Left half of a polisher's rear grip, meeting a right half at y = 0. Datum: where motor and spindle axes cross; x forward, y left, z up.
- Right half: five 4 mm tapping screws come from it, at (-323.5, 16.5), (-324.5, -3.5), (-230, 19), (-170, 28.5) and (-172, -27) in x, z, and reach 11.7 past the seam.
- Motor housing: groove from x = -142.5 to -140, its floor 5.2 mm under the outer skin; bearing cage 31 mm across at x = -168.
- Trigger 15.3 wide, pivot holes 4.34 at (-297, -5.5) in x, z. It swings up by 5° between stops under and over its toe, which ends at x = -226 and lies from z = -5.5 to -2.9 at rest.
- Switch 27 x 15 x 16, centred at (-262.5, 11).
- Lock-on: 4 mm pin at (-238, 3.5), 12 mm button, 4.2 travel.
- Cord clamp: 4 mm screws at x = -311, z = -1.5 and 13.5, seat at y = -1.6, for a 7.8 mm cord.
- Cord guard: neck 15.4, flange 20 x 3.9, at the rear end.
- Heat sink: 2 mm tongue at x = -193, centred on y = 0.
- Key panel in the roof, x = -216 to -178, 34 wide, circuit board below.
- Air inlets: 100 mm² or more, none passing a 12 mm finger.
- The hand holds 61 N up or down, or 17 N sideways, at x = -265. Mains parts inside.
- 100,000 a year.

Most neighbours are laid in from the open side, so the shell is moulded with its ribs, bosses and wells along y, in a two-plate tool. PA6-GF30 V0 insulates the live parts and resists flame. The wall is 2.8 mm, thinned to about 1.4 mm at the steps of the louvres.

The hand's 61 N bends the joint at the motor housing by 61 × 0.125 = 7.6 Nm. A rib fills the housing's groove and a saddle bears on the bearing cage 26 mm behind it, so the saddle takes about 290 N and the rib about 230 N, which is to be tested. Ahead of x = -222 the edge stands 0.15 mm short of the seam. The front screws then clamp the housing before the halves can touch.

The clamp's bosses cross the seam to y = -1.6, which puts the cord on the centre plane. A collar guides the lock-on pin over 3 mm, and its well floor stops the button.

The trigger's opening reaches up to about z = -6.1, and would take away the lowest 1.4 mm of the 4 mm pivot pin, the side on which the squeezed trigger bears. The pin is therefore added after the opening is cut, and is round to its full 4 mm. The right half carries the trigger's other pin, and its designer is asked to do the same.

Three slots about 3 mm wide give over 200 mm² of inlet. A shelf above them screens the space under the roof. The grip is 36 mm wide across both halves.

CAD program (FreeCAD, mm):

```python
"""Left shell."""

import FreeCAD as App
import Part
from FreeCAD import Vector
from math import cos, pi, radians, sin, tan

DRAFT, LEAST_DRAFT = 0.7, 0.55  # degrees, on the switch's cradle, the cord's saddle and the inlets; on ribs, screw bosses, pivot and the seats on the motor housing
LEAN = 0.03  # draft of the sculpted skins at their seams
REAR_X = -174
REAR_W = 7
BODY = [(-346, 21.5, -12, 19.5, 2.7), (-336, 20.5, -16, 23, 2.7), (-324, 18.3, -12.5, 26, 2.4), (-312, 18, -11.5, 27, 2.4),
        (-285, 18, -11, 29.6, 2.4), (-245, 18.5, -11.5, 33, 2.4), (-225, 19.5, -12.5, 34.4, 2.5), (-212, 22.5, -18, 35.3, 2.6),
        (-197, 28, -29, 36.6, 2.7), (-180, 32, -34.5, 37, 2.8), (-162, 34, -35.7, 37.2, 2.9), (-147, 34.6, -35.7, 35.8, 3),
        (-139, 34.6, -35.7, 35.8, 3), (-70, 35.2, -36, 36, 3)]
WALL = 2.8
SEAM_X = -140
NECK_X = -143
SWOOSHES = ([(-161, 40), (-157, 34), (-147, 29), (-123, 19.5), (-98, 12.5), (-69, 7)],
            [(-148, 40), (-143, 32.5), (-131, 26.5), (-111, 19), (-90, 13), (-69, 9)])
LOUVRES = [((-216.5, 26.5), (-224, 7)), ((-205, 22.5), (-213, 0)), ((-190.5, 16), (-201.5, -12)),
           ((-173, 11.5), (-183.5, -16)), ((-154.5, 8.5), (-164, -18.5)), ((-141.5, 8), (-141.5, -20.5))]  # top and bottom of each step
LOUVRE_DEPTH, SLOT_W = 1.4, 3
SHELF_X, SHELF_Y, SHELF_Z, SHELF_T = (-212, -178), 8, 15.5, 1.5  # a shelf in each shell screens the board from the inlets
GROOVE, GROOVE_X, SADDLE_X, SADDLE = WALL + 2.4, NECK_X + 0.5, -167.8, (2.2, 20)  # the shells' two seats on the motor housing
NIP, NIP_X = 0.15, -222  # ahead of here each shell stands short of the seam, so that the front screws clamp the housing
GRIP_PANEL = [(-310.5, 45), (-307, 9.5), (-235.5, 11.5), (-242, 45)]
RIBS, RIB_PITCH, RIB_X, RIB_Z = 12, 5, -296.5, 16
SHELL_SCREWS = [(-323.5, 16.5), (-324.5, -3.5), (-230, 19), (-170, 28.5), (-172, -27)]
GUARD = [(-228.8, -6), (-227, -28.5), (-200, -27), (-200, -6)]
GUARD_W = 18
CORD = App.Placement(Vector(-344.5, 0, 7.8), App.Rotation(Vector(0, 1, 0), Vector(-sin(radians(4.5)), 0, -cos(radians(4.5))),
                                                          Vector(-cos(radians(4.5)), 0, sin(radians(4.5)))))
CORD_D = 7.8
GRIP_END = [(-331.5, 30), (-342.3, -3), (-341.5, -20)]
GRIP_END_INSIDE = [(-328.3, 30), (-336.8, 3.5), (-336.8, -4.5), (-339.3, -6), (-338.6, -20)]
CLAMP_X = -311
CLAMP_Z = 6
CLAMP_PITCH = 15
CLAMP_Y = -1.6
PIVOT, SQUEEZE, TRIGGER_X, TRIGGER_W = (-297, -5.5), 5, (-301.5, -230.3), 15
TOE_X = -226
TOE_Z = -5.5
TOE_T = 2.6
SWITCH_AT = (-262.5, 11)
SWITCH_SIZE = (27, 15, 16)
LATCH = (-238, 3.5)
LATCH_BOSS = 9.2
LATCH_FLOOR = 12.2
PANEL = [(-179.3, -16), (-179.3, 16), (-214, 12), (-214, -12)]
PANEL_Z, PANEL_FLANGE, PANEL_RIBS = 27.2, 1.6, [(-181.5, 14.8), (-197, 13.5)]  # the ribs stand clear of the solder joints
BOARD_TOP = 25
SINK_T = 2
SINK_RIB_X = -193
FIN_Z = -12.5
FIN_T = 1.3


def row_at(x):
    """The body's row at x, on a curve that never overshoots the rows."""
    k = min(max(sum(r[0] <= x for r in BODY) - 1, 0), len(BODY) - 2)

    def slope(j, i):
        p, q = ((BODY[n + 1][i] - BODY[n][i]) / (BODY[n + 1][0] - BODY[n][0]) for n in (max(j - 1, 0), min(j, len(BODY) - 2)))
        return 2 * p * q / (p + q) if p * q > 0 else 0

    a, b = BODY[k:k + 2]
    h, t = b[0] - a[0], (x - a[0]) / (b[0] - a[0])
    return [a[i] + t * t * (3 - 2 * t) * (b[i] - a[i]) + h * t * (1 - t) * ((1 - t) * slope(k, i) - t * slope(k + 1, i)) for i in range(1, 5)]


def arch(a, b, bulge, n):
    """Half a rounded section from a to b, leaning in from that seam."""
    mid, half, points = (a + b) * 0.5, (a - b) * 0.5, []
    for k in range(13):
        c, s = cos(k * pi / 12), abs(sin(k * pi / 12))
        r = (abs(c) ** n + s ** n) ** (-1 / n)
        points.append(mid + half * (c * r * (1 - LEAN * s * r)) + bulge * (s * r))
    start, end = [(bulge * way - half * LEAN) * (pi / 12) for way in (1, -1)]

    # the end tangents fix the outer poles; the others settle until the cubic passes through every point
    poles = [points[0], points[0] + start * (1 / 3), *points[1:-1], points[-1] - end * (1 / 3), points[-1]]
    for _ in range(40):
        for k in range(1, 12):
            before, after = 1 / 4 if k == 1 else 1 / 6, 1 / 4 if k == 11 else 1 / 6
            poles[k + 1] = (points[k] - poles[k] * before - poles[k + 2] * after) * (1 / (1 - before - after))
    curve = Part.BSplineCurve()
    curve.buildFromPolesMultsKnots(poles, [4] + [1] * 11 + [4], [float(k) for k in range(13)], False, 3)
    return curve.toShape()


def section(x, half, bottom, top, n, inset=0, seam=None):
    """The outline across X; with a seam, only its right half, from y = seam."""
    a, b = Vector(x, seam or 0, top - inset), Vector(x, seam or 0, bottom + inset)
    bulge = Vector(0, half - inset + (seam or 0), 0)
    return Part.Wire([arch(a, b, bulge * -1, n), arch(a, b, bulge, n) if seam is None else Part.makeLine(b, a)])


def hull(start, end, inset=0, seam=None):
    """The body between two values of x."""
    steps = max(round((end - start) / 4), 3)
    sections = [section(x, *row_at(x), inset, seam) for x in (start + (end - start) * k / steps for k in range(steps + 1))]
    return Part.makeLoft(sections, True, False, False, 8)


def side_plane(y=0, x=0, z=0):
    """The plane of the side view, at a depth on the right, with its origin at x and z."""
    return App.Placement(Vector(x, -y, z), App.Rotation(Vector(1, 0, 0), 90))


def polygon(points):
    corners = [Vector(*p) for p in points]
    return Part.makePolygon(corners + corners[:1])


def spline(points):
    curve = Part.BSplineCurve()
    curve.interpolate([Vector(*p) for p in points])
    return curve.toShape()


def oblong(x, z, length, height):
    """The corners of a rectangle about a point."""
    return [(x - length / 2, z - height / 2), (x + length / 2, z - height / 2),
            (x + length / 2, z + height / 2), (x - length / 2, z + height / 2)]


def rounded(points, radii):
    """An outline with rounded corners."""
    corners, arcs, edges = [Vector(*p) for p in points], [], []
    for k, radius in enumerate(radii):
        corner = corners[k]
        back = (corners[k - 1] - corner).normalize()
        ahead = (corners[(k + 1) % len(corners)] - corner).normalize()
        half = back.getAngle(ahead) / 2
        reach = radius / tan(half)
        middle = corner + (back + ahead).normalize() * (radius / sin(half) - radius)
        arcs.append((corner + back * reach, middle, corner + ahead * reach))
    for arc, following in zip(arcs, arcs[1:] + arcs[:1]):
        edges += [Part.Arc(*arc).toShape(), Part.makeLine(arc[2], following[0])]
    return Part.Wire(edges)


def prism(outline, plane, height, taper=0):
    """An outline raised from a plane; a taper keeps its corners sharp."""
    if taper:
        end = outline.makeOffset2D(-height * tan(radians(taper)), 2).Wires[0]
        solid = Part.makeLoft([outline, end.translated(Vector(0, 0, height))], True)
    else:
        solid = Part.Face(outline).extrude(Vector(0, 0, height))
    solid.Placement = plane
    return solid


def through(outline):
    """A side-view outline, all through the right side."""
    return prism(outline, side_plane(-0.5), 42)


def turned(profile, plane):
    """A profile of (radius, z), revolved about the plane's normal."""
    solid = Part.Face(polygon([(r, 0, z) for r, z in profile])).revolve(Vector(0, 0, 0), Vector(0, 0, 1), 360)
    solid.Placement = plane
    return solid


def swoosh(points):
    lines = Part.makePolygon([Vector(*points[-1]), Vector(points[-1][0], 45), Vector(points[0][0], 45), Vector(*points[0])])
    return Part.Wire([spline(points)] + lines.Edges)


def swung(x, z, angle):
    """A point of the trigger, squeezed by so many degrees."""
    dx, dz, a = x - PIVOT[0], z - PIVOT[1], radians(angle)
    return PIVOT[0] + dx * cos(a) - dz * sin(a), PIVOT[1] + dx * sin(a) + dz * cos(a)


CAGE_X, CAGE_R = REAR_X + REAR_W + 1, 15.6


def cage_ring():
    across = App.Placement(Vector(0, 0, 0), App.Rotation(Vector(0, 1, 0), Vector(0, 0, 1), Vector(1, 0, 0)))
    return turned([(0, CAGE_X), (CAGE_R, CAGE_X), (CAGE_R - 0.2, REAR_X - 4), (0, REAR_X - 4)], across)


def groove_wedge():
    """All ahead of the groove's rear flank: it opens toward both sides, and wedges the grip against the housing's shoulder."""
    lean = 40 * tan(radians(LEAST_DRAFT))
    outline = [(GROOVE_X, 0), (GROOVE_X - lean, -40), (SEAM_X + 2, -40), (SEAM_X + 2, 40), (GROOVE_X - lean, 40)]
    return prism(polygon(outline), App.Placement(Vector(0, 0, -40), App.Rotation()), 80)


def panel_room(grow, bottom, top):
    """The key panel's plan, grown and made upright."""
    outline = rounded(PANEL, (4, 4, 11, 11)).makeOffset2D(grow).Wires[0]
    return prism(outline, App.Placement(Vector(0, 0, bottom), App.Rotation()), top - bottom)


def behind(points):
    """All that lies behind a line in the side view, on the right."""
    ends = []
    for y, lean in ((-2, 0), (25, 1)):
        outline = [(-360, 30), (-360, -20), *[(x + lean, z) for x, z in points[::-1]]]
        ends.append(polygon([(x, -y, z) for x, z in outline]))
    return Part.makeLoft(ends, True)


def grip_skin():
    """The outside of a grip shell, as on the right."""
    body = hull(BODY[0][0], SEAM_X, 0, 0)
    collar = turned([(0, 0.4), (12, 0), (12.6, -0.6), (13, -11.5), (0, -11.5)], CORD)
    right = Part.makeBox(80, 40, 80, Vector(-385, -40, -40))
    guard = prism(rounded(GUARD, (1, 6, 1, 1)), side_plane(), GUARD_W / 2, 2)
    side = min(guard.Faces, key=lambda f: f.CenterOfMass.y)
    guard = guard.makeFillet(2.5, [min(side.Edges, key=lambda e: e.CenterOfMass.z)])
    skin = body.cut(behind(GRIP_END)).fuse(collar.common(right)).fuse(guard)
    for points, depth in zip(SWOOSHES, (0.5, 1)):
        skin = skin.cut(through(swoosh(points)).cut(hull(-165, -64, depth, 1)))

    panel = rounded(GRIP_PANEL, (2, 13, 4, 2))
    ribbing = through(panel).cut(through(panel.makeOffset2D(-1.2).Wires[0]))
    ribs = []
    for k in range(RIBS):
        x = RIB_X + k * RIB_PITCH
        ribs.append(through(polygon([(x - 0.4, RIB_Z), (x + 2, RIB_Z), (x - 2, RIB_Z + 25), (x - 4.4, RIB_Z + 25)])))
    ribbing = ribbing.multiFuse(ribs).removeSplitter()
    skin = skin.cut(ribbing.cut(hull(-316, -228, 0.7, 1)))

    for (top, bottom), (next_top, next_bottom) in zip(LOUVRES, LOUVRES[1:]):  # each scale ramps down toward its rear
        slant = (next_top[0] - next_bottom[0]) / (next_top[1] - next_bottom[1])
        ramp = (LOUVRE_DEPTH - 0.3) / (next_bottom[0] + slant * (bottom[1] - next_bottom[1]) - bottom[0])
        shear = App.Matrix(1, 0, 0, 0,
                           -ramp, 1, ramp * slant, 0.3 + ramp * (next_top[0] - slant * next_top[1]),
                           0, 0, 1, 0,
                           0, 0, 0, 1)
        scale = body.transformGeometry(shear).fuse(Part.makeBox(130, 9, 58, Vector(-250, -5, -26)))
        skin = skin.cut(through(polygon([top, bottom, next_bottom, next_top])).cut(scale))
    return skin


def grip_openings():
    """What the core forms through the wall: room for key panel, trigger and cord guard, and the gap at the front screws."""
    trigger = polygon([(TRIGGER_X[0] - 0.9, -30), (TRIGGER_X[1] + 1.1, -30), (TRIGGER_X[1] + 1.1, -6), (TRIGGER_X[0] - 0.9, -6)])
    cord_guard = [(0, 3), (7.7, 3), (7.7, -2.5), (10.1, -2.5), (10.1, -6.6), (4.6, -6.6), (4.6, -8.4), (9.5, -8.6), (9.5, -13), (0, -13)]
    return panel_room(0.15, PANEL_Z, 40).multiFuse([
        panel_room(PANEL_FLANGE + 0.15, PANEL_Z - 0.05, PANEL_Z + PANEL_FLANGE + 0.05),
        prism(trigger, side_plane(-1), TRIGGER_W / 2 + 1.4, 1),
        turned(cord_guard, CORD),
        Part.makeBox(SEAM_X + 1 - NIP_X, 2 * NIP, 80, Vector(NIP_X, -NIP, -40)),
    ])


def grip_room():
    """The inside of a grip shell, as on the right, with what both shells carry."""
    length, width, height = SWITCH_SIZE
    (stop_x, stop_z), rest = swung(TOE_X - 1, TOE_Z + TOE_T, SQUEEZE), FIN_Z - FIN_T / 2 - 0.2
    room = hull(BODY[0][0], NECK_X + 1, WALL, 1)
    room = room.cut(groove_wedge())  # leaves the rib that fills the housing's groove
    room = room.cut(behind(GRIP_END_INSIDE))
    room = room.fuse(Part.makeLoft([section(x, *row_at(SEAM_X), GROOVE) for x in (NECK_X - 1, SEAM_X + 1)], True, True))

    # the saddle that bears on the rear bearing's cage
    saddle = prism(polygon(oblong(SADDLE_X, 0, *SADDLE)), side_plane(10), 23, -LEAST_DRAFT)
    room = room.cut(saddle.cut(cage_ring()))
    guard = rounded(GUARD, (1, 6, 1, 1)).makeOffset2D(-2.3, 2).Wires[0]
    room = room.fuse(prism(guard, side_plane(-1), GUARD_W / 2 - 1.3, 2))

    # cradle for the switch
    cradle = prism(polygon(oblong(*SWITCH_AT, length + 3.6, height + 3.6)), side_plane(width / 2 - 2), 15, -DRAFT)
    cradle = cradle.cut(prism(polygon(oblong(*SWITCH_AT, length + 0.2, height + 0.2)), side_plane(), width / 2 + 0.05))
    for way in (-1, 1):
        recess = oblong(SWITCH_AT[0] + way * (length / 2 + 0.6) / 2, SWITCH_AT[1], length / 2 - 0.9, height - 0.4)
        cradle = cradle.cut(prism(polygon(recess), side_plane(width / 2), 15, DRAFT))
    room = room.cut(cradle)

    ribs = [(0, [(TOE_X - 3, -13), (TOE_X - 0.6, -13), (TOE_X - 0.6, TOE_Z), (TOE_X - 3, TOE_Z)]),  # the trigger's two stops
            (4.2, [(stop_x - 1, stop_z), (stop_x, stop_z), (stop_x + 0.6, stop_z + 0.1), (stop_x + 0.6, 16), (stop_x - 1, 16)]),
            (SINK_T / 2 + 0.05, [(SINK_RIB_X - 0.8, -34), (SINK_RIB_X + 0.8, -34), (SINK_RIB_X + 0.8, rest), (SINK_RIB_X - 0.8, rest)]),
            (SHELF_Y, [(SHELF_X[0], SHELF_Z), (SHELF_X[1], SHELF_Z), (SHELF_X[1], SHELF_Z + SHELF_T), (SHELF_X[0], SHELF_Z + SHELF_T)])]
    ribs += [(y, [(x - 0.8, BOARD_TOP + 0.6), (x + 0.8, BOARD_TOP + 0.6), (x + 0.8, 38), (x - 0.8, 38)]) for x, y in PANEL_RIBS]
    ribs += [(0, oblong(x, z * 1.255, 2, abs(z) * 0.29)) for x, z in SHELL_SCREWS[3:]]
    for y, outline in ribs:
        room = room.cut(prism(polygon(outline), side_plane(y), 36 - y, -LEAST_DRAFT))
    # the boss that carries the trigger's pivot pin
    room = room.cut(Part.makeCone(3.5, 3.5 + 14 * tan(radians(LEAST_DRAFT)), 14,
                                  Vector(PIVOT[0], -TRIGGER_W / 2 - 0.3, PIVOT[1]), Vector(0, -1, 0)))
    return room


def lap(outer, inner):
    """Strips along the seam, between two depths under the skin."""
    strips = []
    for edge, way, spans in ((2, -1, ((-327, -217), (-165, -161))), (1, 1, ((-319, -305), (-196, -179), (-165, -148)))):
        for start, end in spans:
            xs = [start + (end - start) * k / 8 for k in range(9)]
            a, b = ([(x, row_at(x)[edge] + way * depth) for x in xs] for depth in (outer, inner))
            outline = Part.Wire([spline(a), Part.makeLine(Vector(*a[-1]), Vector(*b[-1])),
                                 spline(b[::-1]), Part.makeLine(Vector(*b[0]), Vector(*a[0]))])
            strips.append(prism(outline, side_plane(NIP), -1.5 - NIP))
    return strips


def inlets():
    """The open slots at the back of three louvres."""

    def under_shelf(top, bottom):
        """The top of a slot's flank; the rear slot is shut above the shelf."""
        z = min(top[1], SHELF_Z - 0.6)
        return bottom[0] + (top[0] - bottom[0]) * (z - bottom[1]) / (top[1] - bottom[1]), z

    slots = []
    for (x0, z0), (x1, z1) in LOUVRES[1:4]:
        rear, front = (x1 + 1.1, z1 + 1), (x1 + 1 + SLOT_W, z1 + 0.4)
        outline = [under_shelf((x0 + 0.2, z0 - 1.6), rear), rear, front, under_shelf((x0 + SLOT_W, z0 - 2.6), front)]
        slots.append(prism(polygon(outline), side_plane(15), 22, -DRAFT))
    return slots


LATCH_PLANE = side_plane(0, *LATCH)


def latch_well():
    return turned([(0, LATCH_FLOOR), (6.25, LATCH_FLOOR), (6.45, 24), (0, 24)], LATCH_PLANE)


CLAMP_SCREWS = [(CLAMP_X, CLAMP_Z + side * CLAMP_PITCH / 2) for side in (1, -1)]

room = grip_room()
growth = 36 * tan(radians(LEAST_DRAFT))
for x, z in SHELL_SCREWS + CLAMP_SCREWS:
    room = room.cut(turned([(1.7, 0), (4.1, 0), (4.1 + growth, 36), (1.7 - growth, 36)], side_plane(0, x, z)))
# saddle under the cord
room = room.cut(prism(polygon(oblong(CLAMP_X, CLAMP_Z, 2, CLAMP_PITCH - 6)), side_plane(CORD_D / 2 - 0.6), 16, -DRAFT))
room = room.cut(turned([(0, LATCH_BOSS), (8, LATCH_BOSS), (8.2, 22), (0, 22)], LATCH_PLANE))

shell = grip_skin().fuse(turned([(0, 14), (8.3, 14), (8, 21), (7.5, 21.5), (0, 21.5)], LATCH_PLANE))
latch_hole = Part.makeCylinder(2.1, 4, Vector(LATCH[0], -LATCH_BOSS, LATCH[1]), Vector(0, -1, 0))
for cutter in (room, grip_openings(), *inlets(), latch_well(), latch_hole):
    shell = shell.cut(cutter)
for x, z in CLAMP_SCREWS:
    collar, bore = (Part.makeCylinder(r, -CLAMP_Y, Vector(x, 0, z), Vector(0, 1, 0)) for r in (4.1, 1.7))
    shell = shell.fuse(collar.cut(bore))
# the trigger's pivot pin, added after the trigger's opening is cut, so that it is full round
pivot_pin = [(0, 3.5), (2, 3.5), (2 + 6 * tan(radians(LEAST_DRAFT)), 9.5), (0, 9.5)]
shell = shell.fuse(turned(pivot_pin, side_plane(0, *PIVOT)))
for strip in lap(1.6, WALL - 0.25):
    shell = shell.fuse(strip)

result = shell.removeSplitter().mirror(Vector(0, 0, 0), Vector(0, 1, 0))
Part.show(result)
```
